One shaft drives both fingers of a robot gripper and must hold them when the motor is off. With z measured from the gripper's mounting face, it meshes with two bronze sectors of 50-tooth wheels, module 1, pivoted 30.6 mm either side of its axis at z = 54.9; a motor with a 4.05 mm D-shaped bore ends at z = 33, ball bearings of 5 mm bore sit at z = 34.8 to 39.8 and 81 to 86, and thrust bearings at z = 40 to 44 (5 mm bore) and 76 to 81 (8 mm bore, taking the grip). Gripping asks 1.2 N·m and pushes the shaft upward with 1.08 kN; it turns in a channel 14 mm wide, in grease, and 30 are made a year.

The centres fix the pitch diameter: 30.6 less the sectors' 25 mm leaves 5.6, so 11.2 mm. A single thread of module 1 then climbs at 5.1 degrees, which locks as long as the greased flanks keep a friction near 0.1.

I turn it from 42CrMo4, cut the thread with a 40 degree tool, harden it by induction, then grind the journals and polish the flanks, since they slide on bronze under full load. The thread runs from z = 48 to 62, level with the sectors' pivots. Necks of 7.8 mm on both sides lie below its 8.7 mm root, so the tool runs out freely.

A 13.2 mm collar ends at z = 76 and pushes on the upper thrust bearing. The lower shoulder at 44.1 leaves 0.1 mm of play. The driven end is 4 mm with a flat, 3.5 mm across; a round of 3.5 mm would see 143 MPa at 1.2 N·m.

The part in build123d (millimetres):

```python
"""Worm."""

import math
from build123d import *

BASE_TOP = 40
CRANK_PIVOT = (30.6, 54.9)
WORM_MODULE = 1
WORM_D = 11.2
SECTOR_TEETH = 50
SECTOR_AIM = 157
PRESSURE_ANGLE = 20
WORM_LEAD = math.pi * WORM_MODULE
WORM_Z, WORM_COLLAR, WORM_END, WORM_NECK = (48, 62), (67, 76), 86, 7.8
WORM_BEARING, UPPER_THRUST, LOWER_THRUST = (5, 11, 5), (8, 16, 5), (5, 12, 4)  # 685, F8-16M and F5-12M
WORM_PLAY = 0.1
WORM_SHOULDERS = (BASE_TOP + LOWER_THRUST[2] + WORM_PLAY, WORM_END - WORM_BEARING[2] - 0.2)
WORM_FOOT, WORM_DRIVE, WORM_DRIVE_L, WORM_FLAT = 28.5, 4, 5, 1.5  # its D-shaped end stands in the motor's hollow shaft


def profile(*points):
    """Half section for a revolve about z: (radius, z), or (radius, z, chamfer)."""
    corners = []
    for before, here, after in zip(points[-1:] + points[:-1], points, points[1:] + points[:1]):
        at = Vector(*here[:2])
        corners += [at + (Vector(*p[:2]) - at).normalized() * here[2] for p in (before, after)] if len(here) > 2 else [at]
    with BuildSketch(Plane.XZ) as half:
        with BuildLine():
            Polyline(*corners, close=True)
        make_face()
    return half.sketch


SECTOR_R = WORM_MODULE * SECTOR_TEETH / 2


def worm_groove_z():
    """Where the groove crosses +x: at the right sector's tooth."""
    tooth = (SECTOR_AIM + 90 / SECTOR_TEETH - 180 + 180 / SECTOR_TEETH) % (360 / SECTOR_TEETH) - 180 / SECTOR_TEETH
    return CRANK_PIVOT[1] - SECTOR_R * math.radians(tooth)


tip, root, neck, flank = WORM_D / 2 + WORM_MODULE, WORM_D / 2 - 1.25 * WORM_MODULE, WORM_NECK / 2, math.tan(math.radians(PRESSURE_ANGLE))
seat, journal, washer = WORM_DRIVE / 2, WORM_BEARING[0] / 2, UPPER_THRUST[0] / 2
foot_z, step_z = WORM_SHOULDERS
half = lambda r: WORM_LEAD / 4 + (r - WORM_D / 2) * flank
with BuildPart() as turn:
    with BuildLine() as path:
        Helix(WORM_LEAD, WORM_LEAD, WORM_D / 2)
    sweep(profile((root, -half(root)), (tip + 0.3, -half(tip + 0.3)), (tip + 0.3, half(tip + 0.3)), (root, half(root))), path.line, is_frenet=True)
with BuildPart() as worm:
    revolve(profile((0, WORM_FOOT), (seat, WORM_FOOT, 0.3), (seat, WORM_FOOT + WORM_DRIVE_L), (journal, WORM_FOOT + WORM_DRIVE_L), (journal, foot_z), (neck, foot_z, 0.2), (neck, WORM_Z[0]), (tip, WORM_Z[0], 0.8), (tip, WORM_Z[1]), (neck, WORM_Z[1]),
                    (neck, WORM_COLLAR[0]), (tip, WORM_COLLAR[0]), (tip, WORM_COLLAR[1], 0.3), (washer, WORM_COLLAR[1]), (washer, step_z, 0.3), (journal, step_z), (journal, WORM_END, 0.3), (0, WORM_END)), Axis.Z)
    with Locations((0, WORM_FLAT, WORM_FOOT)):
        Box(WORM_DRIVE, 1, WORM_DRIVE_L, align=(Align.CENTER, Align.MIN, Align.MIN), mode=Mode.SUBTRACT)
    for k in range(-3, 3):
        with Locations((0, 0, worm_groove_z() + k * WORM_LEAD)):
            add(turn.part, mode=Mode.SUBTRACT)

result = worm.part
```
